Please design the plate that holds the carbon in our helium cleaner. The cleaner is an upright steel shell with a bore of 110.3 mm. One plate carries the bed from below and an identical one closes it above.

Measured from each end of the shell, the gas port's hole ends at 30.5 mm, and a felt pad 10 mm thick begins at 41.5 mm. The plate goes between them and backs the pad. The pad fills the bore and holds back the 1.2 mm grains, so the plate needn't.

Gas enters and leaves through bores of 8 mm and should spread over the whole bed. The lower plate bears 0.8 kg of carbon and felt. Helium with traces of oil vapour, at up to 26.4 bar, surrounds it, and nothing inside may shed rust or paint. The vessel is never opened again. We build 300 machines a year, so 600 plates.

A flat pierced disc is enough, because the felt does the fine sieving. It is laser-cut from 1.5 mm stainless 304, which needs no coat inside the vessel, and tumbled to take off the burrs.

The disc is 110.1 mm across, 0.1 mm a side less than the bore, so it slides in and can be welded at its edge. There are 37 holes of 8 mm: one in the middle and rings of 6, 12 and 18, spaced 14.5 mm apart. Each equals the port's bore, so together they offer 37 times its area, and they reach out to 47.5 mm from the axis. Outside them a plain rim of 7.5 mm is left for the weld.

The narrowest web is 6.5 mm. Under 8 N the plate sees about 1.24 × 0.00084 MPa × 55² / 1.5² = 1.4 MPa, or 3 MPa allowing for the holes.

The part in build123d (millimetres):

```python
"""Adsorber screen."""

from build123d import *

SHEET = 1.5
PLAY = 0.2
VESSEL_R = 57.15
VESSEL_WALL = 2
SCREEN_HOLE = 8
SCREEN_PITCH = 14.5
SCREEN_RINGS = 3


def rod(d, z0, z1, places=((0, 0),), mode=Mode.ADD):
    with Locations(*places), Locations((0, 0, (z0 + z1) / 2)):
        Cylinder(d / 2, abs(z1 - z0), mode=mode)


def bore(d, z0, z1, places=((0, 0),)):
    rod(d, z0, z1, places, Mode.SUBTRACT)


def pierce(d, places):
    """Holes through sheet."""
    bore(d, -4, 4, places)


with BuildPart() as screen:
    rod(2 * (VESSEL_R - VESSEL_WALL) - PLAY, 0, SHEET)
    pierce(SCREEN_HOLE, [(0, 0)])
    for n in range(1, SCREEN_RINGS + 1):
        pierce(SCREEN_HOLE, PolarLocations(n * SCREEN_PITCH, 6 * n, rotate=False).locations)

result = screen.part
```
